Each filter opening in a pool robot's top needs a surround that carries the lid, guides the filter out and joins deck to body. Coordinates are sideways and fore-aft from the robot's centre, and up from the floor.

The opening in the hull runs from 81 to 180 fore-aft and is 358 mm wide at the deck side, 322 at the far side; the hull's top crowns at 279. Below lies a cover with its top at 232.5, with 3.3 mm pilots under holes at ±164, 110. Deck bosses with 2.5 mm pilots end at ±55 and ±110, 73, height 252. The filter's rim is 310 x 60 mm, centred at 132, and lifts straight out. The lid turns 120 degrees on 2 mm pins at ±98, 93, height 265.5, with ears 5.2 mm wide. Its sprung catches hook outward at ±167.5, 127, height 244. Floats under the deck pull up with 4 N. Sun and chlorine, 20,000 a year.

One ASA moulding does all three jobs, and its outer edge follows the hull. The lid lies in a recess behind a 4 mm rim.

The mouth is about 0.7 mm larger than the filter's rim all round and runs down to the cover, so the filter is led straight. Beside the deck is a gutter with its floor at 252. Its lip reaches under the deck bosses and takes four 3 x 10 screws from below. Only two 4 x 14 screws, in deep wells under the lid, go on into the body, so the whole top comes off without marks outside.

Each hinge has two 3 mm lugs, 6 mm apart, with the lid's ear between them on a 12 mm pin. The catches swing down through slots and snap under a keeper edge. The gutter's wall is also the lid's stop when open. Two slides core the hinge lugs; a leaning plug in the cavity forms each keeper.

The model, in build123d:

```python
"""Lid frame."""

import functools
import math
from build123d import *

THIN = 2.5
DRAFT = 0.75
SIDES = (1, -1)
ROOT_R = 1.2
TOP_Z, TOP_RADII = 279.5, (550, 1090)
FLANK_X, FLANK_Z, FLANK_RADII = 203, 165, (400, 750)
FACE_Y, FACE_Z, FACE_RADII = 205, 175, (300, 2400)
CHIN_Z, CHIN_RADII = 82, (420, 1200)
SHOULDER_R, FACE_R = 35, 5
DECK_Y = 81
DECK_X = 81
DECK_SCREW_X, DECK_SCREW_Y, GUTTER_Z = (55, 110), 73, 252
FRAME_X, FRAME_FRONT_X, FRAME_Y, FRAME_RIM = 179, 161, 180, 4
MOUTH_X, MOUTH_Y = 156, (101, 163)
FRAME_SCREW = (164, 110)
HINGE_X, HINGE_Y, HINGE_Z, HINGE_PIN, KNUCKLE_D = 98, 93, 265.5, (2, 12), 5.6
CATCH_Y = 127
CATCH_W = 10
CATCH_LUG = (4, 1.2)
CATCH_X = 159.6
CATCH_BARB = 1
KEEPER_X = 167.5
KEEPER_Z = 244
TUB_Z = 230
CHAMBER_Z = TUB_Z + THIN


def across(x):
    """Sketch plane at x, with Y to the right and Z up."""
    return Plane.YZ.offset(x)


def facing(y):
    """Sketch plane at y, with X to the right and Z up; it looks toward -Y."""
    return Plane.XZ.offset(-y)


def level(z):
    return Plane.XY.offset(z)


def outline(*points, grow=0):
    """A closed outline. (u, v, r) is a corner with its radius; (u, v) is a point that the arc between two corners passes."""
    edges, count = [], len(points)
    if sum(p[0] * q[1] - q[0] * p[1] for p, q in zip(points, points[1:] + points[:1])) < 0:
        points = points[::-1]
    for k, p in enumerate(points):
        a, b = points[(k + 1) % count], points[(k + 2) % count]
        if len(p) == 3:
            edges.append(Edge.make_line(p[:2], a[:2]) if len(a) == 3 else Edge.make_three_point_arc(p[:2], a, b[:2]))
    face = Face(Wire(edges))
    for u, v, r in (p for p in points if len(p) == 3 and p[2]):
        face = face.fillet_2d(r, [min(face.vertices(), key=lambda c: math.dist((c.X, c.Y), (u, v)))])
    if grow:
        grown = face.outer_wire().offset_2d(grow, kind=Kind.INTERSECTION).edges()
        face = Face(Wire([e if e.geom_type in (GeomType.LINE, GeomType.CIRCLE) else Edge.make_three_point_arc(e @ 0, e @ 0.5, e @ 1) for e in grown]))
    return face if Plane(face).z_dir.Z > 0 else -face


def polygon(*points):
    return outline(*[(*p, 0) for p in points])


def mirrored(*half):
    """The points of one half of an outline, followed by their images about u = 0."""
    return [*half, *[(-p[0], *p[1:]) for p in reversed(half) if p[0]]]


def oblong(u0, u1, v0, v1, r=0):
    (u0, u1), (v0, v1) = sorted((u0, u1)), sorted((v0, v1))
    return outline((u0, v0, r), (u1, v0, r), (u1, v1, r), (u0, v1, r))


def lean(height, draft=DRAFT):
    return height * math.tan(math.radians(draft))


def peg(at, way, length, d, draft=DRAFT):
    """A boss, pin or hole that is d across at its start and narrows by its draft."""
    plane = Plane(at, z_dir=way)
    return Solid.make_cone(d / 2, d / 2 - lean(length, draft), length, plane) if draft else Solid.make_cylinder(d / 2, length, plane)


def turned(*profile, at=(0, 0, 0), way=(0, 0, 1)):
    """A round body from its half section, given as (radius, height)."""
    return Plane(at, z_dir=way) * Solid.revolve(Plane.XZ * polygon(*profile), 360, Axis.Z)


def both(places):
    return [(s * p[0], *p[1:]) for p in places for s in SIDES]


X, Y, Z = Vector(1, 0, 0), Vector(0, 1, 0), Vector(0, 0, 1)


def inside_corners(shape):
    """The sharp edges where two faces meet in a hollow."""
    sides = {}
    for face in shape.faces():
        for edge in face.edges():
            sides.setdefault(edge, []).append((face.normal_at(edge @ 0.5), edge % 0.5))
    return ShapeList(edge for edge, pair in sides.items() if len(pair) == 2 and pair[0][0].cross(pair[1][0]).dot(pair[0][1]) < -0.4)


def roots(shape, *walls):
    """The inside corners where ribs and bosses stand on these planes."""
    lies_in = lambda edge, wall: all(wall.contains(edge @ k, 0.001) for k in (0, 0.3, 1))
    return inside_corners(shape).filter_by(lambda edge: any(lies_in(edge, wall) for wall in walls))


def beyond(apex, out, along, radii, reach, inset):
    """All that lies outside a crowned face: an arc along one way, revolved across the other."""
    first, second = (r - inset for r in radii)
    apex, sag = Vector(apex) - out * inset, first - math.sqrt(first**2 - reach**2)
    axis, swing = Axis(apex - out * second, along), math.degrees(270 / second)
    section = Plane(apex, x_dir=along, z_dir=along.cross(out)) * outline((-reach, -sag, 0), (0, 0), (reach, -sag, 0), (reach, 60, 0), (-reach, 60, 0))
    return Solid.revolve(section, 2 * swing, axis).rotate(axis, -swing)


def over_top(inset):
    return beyond((0, 0, TOP_Z), Z, Y, TOP_RADII, 230, inset)


@functools.cache
def hull(inset=0):
    """The pillow from which shells, panels, deck and lids are cut."""
    with BuildPart() as part:
        extrude(level(70) * oblong(-210, 210, -210, 210), 220)
        add(over_top(inset), mode=Mode.SUBTRACT)
        add(beyond((0, 0, CHIN_Z), -Z, Y, CHIN_RADII, 230, inset), mode=Mode.SUBTRACT)
        add([beyond((s * FLANK_X, 0, FLANK_Z), X * s, Z, FLANK_RADII, 130, inset) for s in SIDES], mode=Mode.SUBTRACT)
        fillet([e for e in part.edges() if e.bounding_box().size.Y > 400], SHOULDER_R - inset)
        add([beyond((0, s * FACE_Y, FACE_Z), Y * s, Z, FACE_RADII, 110, inset) for s in SIDES], mode=Mode.SUBTRACT)
        fillet([e for e in part.edges() if e.bounding_box().size.Y < 60], max(FACE_R - inset, 1))
    return part.part


def frame_plan(inset=0):
    corner = FRAME_Y - 5
    return outline((0, FRAME_Y), *mirrored((FRAME_FRONT_X, corner, 10), (FRAME_X - 6, CATCH_Y), (FRAME_X, DECK_Y, 8)), grow=-inset)


def screw_well(at, way, d, depth, floor=THIN):
    """A clearance hole through a floor that starts at "at", and the well for the head over it."""
    head = d + 0.15
    return turned((0, -0.5), (d / 2 + 0.25, -0.5), (d / 2 + 0.25, floor), (head, floor), (head + lean(depth), floor + depth), (0, floor + depth), at=at, way=way)


def mouth_plan(grow=0):
    return oblong(-MOUTH_X - grow, MOUTH_X + grow, MOUTH_Y[0] - grow, MOUTH_Y[1] + grow, 3 + grow / 2)


def frame_wells():
    return [(x, y, CHAMBER_Z) for x, y in both([FRAME_SCREW])]


def hinge_bores(depth):
    """Start and direction of the pin holes, from the ends."""
    return [((s * (HINGE_X + depth / 2), HINGE_Y, HINGE_Z), (-s, 0, 0)) for s in SIDES]


def knuckle(x0, x1, foot, splay):
    r = KNUCKLE_D / 2
    side = outline((HINGE_Y - r - splay, foot, 0), (HINGE_Y + r + splay, foot, 0), (HINGE_Y + r, HINGE_Z + r, r - 0.2), (HINGE_Y - r, HINGE_Z + r, r - 0.2))
    ends = polygon((x0 - lean(HINGE_Z - foot, 0.55), foot), (x1 + lean(HINGE_Z - foot, 0.55), foot), (x1 - lean(5, 0.55), HINGE_Z + 5), (x0 + lean(5, 0.55), HINGE_Z + 5))
    return Solid.extrude(across(x0 - 1) * side, X * (x1 - x0 + 2)) & Solid.extrude(facing(HINGE_Y + 9) * ends, -Y * 18)


def gutter_plan(grow):
    return oblong(-FRAME_X + FRAME_RIM - grow + 0.2, FRAME_X - FRAME_RIM + grow - 0.2, DECK_Y + 2.9 - grow, MOUTH_Y[0] - 2.4 + grow, 2 + grow)


def catch_slots():
    """The catches swing down through these; their barbs snap under the outer edges."""
    low = KEEPER_Z - 6
    plans = [oblong(s * (CATCH_X - 0.4), s * (KEEPER_X - lean(6, 0.55)), CATCH_Y - CATCH_W / 2 - 0.8, CATCH_Y + 15) for s in SIDES]
    return [Solid.extrude_taper(level(low) * plan, Z * 20, -0.55) for plan in plans]


ledge = THIN + 0.2
with BuildPart() as under:
    extrude(level(GUTTER_Z - THIN) * oblong(-FRAME_X, FRAME_X, DECK_Y - 1, MOUTH_Y[0] - 1), 30, taper=-0.55)
    add([peg(at, Z, 35, 12.2, -DRAFT) for at in frame_wells()])
    for s in SIDES:
        extrude(level(KEEPER_Z) * oblong(s * (KEEPER_X - 1), s * (KEEPER_X + 3.5), CATCH_Y - CATCH_W / 2 - 0.5, CATCH_Y + CATCH_W / 2 + 0.5), 8, taper=-0.55)
with BuildPart() as lugs:
    thick, proud = CATCH_LUG
    for s in SIDES:
        for y in (CATCH_Y + k * (CATCH_W / 2 + 1 + thick / 2) for k in SIDES):
            extrude(level(KEEPER_Z) * oblong(s * (FRAME_X - 13), s * FRAME_X, y - thick / 2, y + thick / 2), 12, taper=1)
    add(hull(-proud), mode=Mode.INTERSECT)
    add(hull(1), mode=Mode.SUBTRACT)
with BuildPart() as room:
    add(hull(ledge + THIN))
    extrude(-(level(TOP_Z) * mouth_plan(THIN + 0.4)), TOP_Z - CHAMBER_Z, taper=0.55, mode=Mode.SUBTRACT)
    fillet(room.edges(Select.NEW).filter_by(lambda edge: edge.bounding_box().min.Z > CHAMBER_Z + 1), ROOT_R)
    add(under.part, mode=Mode.SUBTRACT)
with BuildPart() as gutter:
    extrude(-(level(TOP_Z) * gutter_plan(0)), TOP_Z - GUTTER_Z, taper=0.55)
    fillet(gutter.edges().group_by(Axis.Z)[0], ROOT_R)
with BuildPart() as recess:
    extrude(-(level(TOP_Z) * frame_plan(FRAME_RIM - 0.2)), 45, taper=0.55)
    add(hull(ledge), mode=Mode.SUBTRACT)
    fillet(recess.edges(Select.NEW), ROOT_R)
with BuildPart() as part:
    extrude(level(CHAMBER_Z) * frame_plan(), TOP_Z - CHAMBER_Z, taper=0.55)
    add(hull() + lugs.part, mode=Mode.INTERSECT)
    add(room.part, mode=Mode.SUBTRACT)
    add(recess.part, mode=Mode.SUBTRACT)
    add(gutter.part, mode=Mode.SUBTRACT)
    extrude(-(level(TOP_Z) * mouth_plan(0.4)), TOP_Z - CHAMBER_Z + 1, taper=0.55, mode=Mode.SUBTRACT)
    extrude(level(GUTTER_Z - THIN) * oblong(-DECK_SCREW_X[1] - 10, DECK_SCREW_X[1] + 10, DECK_SCREW_Y - 6, DECK_Y + 1.5), THIN, taper=1)
    fillet(roots(part, level(GUTTER_Z), level(GUTTER_Z - THIN)).filter_by(Axis.X).filter_by(lambda edge: edge.length > DECK_X), ROOT_R)
    for x in (s * HINGE_X + k * 4.5 for s in SIDES for k in SIDES):
        add(knuckle(x - 1.5, x + 1.5, GUTTER_Z - 0.5, 0.3))
    add([peg(at, way, 14, HINGE_PIN[0] - 0.05, 0) for at, way in hinge_bores(14)], mode=Mode.SUBTRACT)
    add([screw_well(at, Z, 4, 30) for at in frame_wells()], mode=Mode.SUBTRACT)
    add([peg((s * x, DECK_SCREW_Y, GUTTER_Z), -Z, THIN, 3.4, 0) for x in DECK_SCREW_X for s in SIDES], mode=Mode.SUBTRACT)
    add(catch_slots(), mode=Mode.SUBTRACT)
    for s in SIDES:
        extrude(-(level(KEEPER_Z) * oblong(s * (KEEPER_X - 1), s * (KEEPER_X + CATCH_BARB + 0.6), CATCH_Y - CATCH_W / 2 - 0.8, CATCH_Y + CATCH_W / 2 + 2)), 5, taper=-0.55, mode=Mode.SUBTRACT)

result = part.part
```
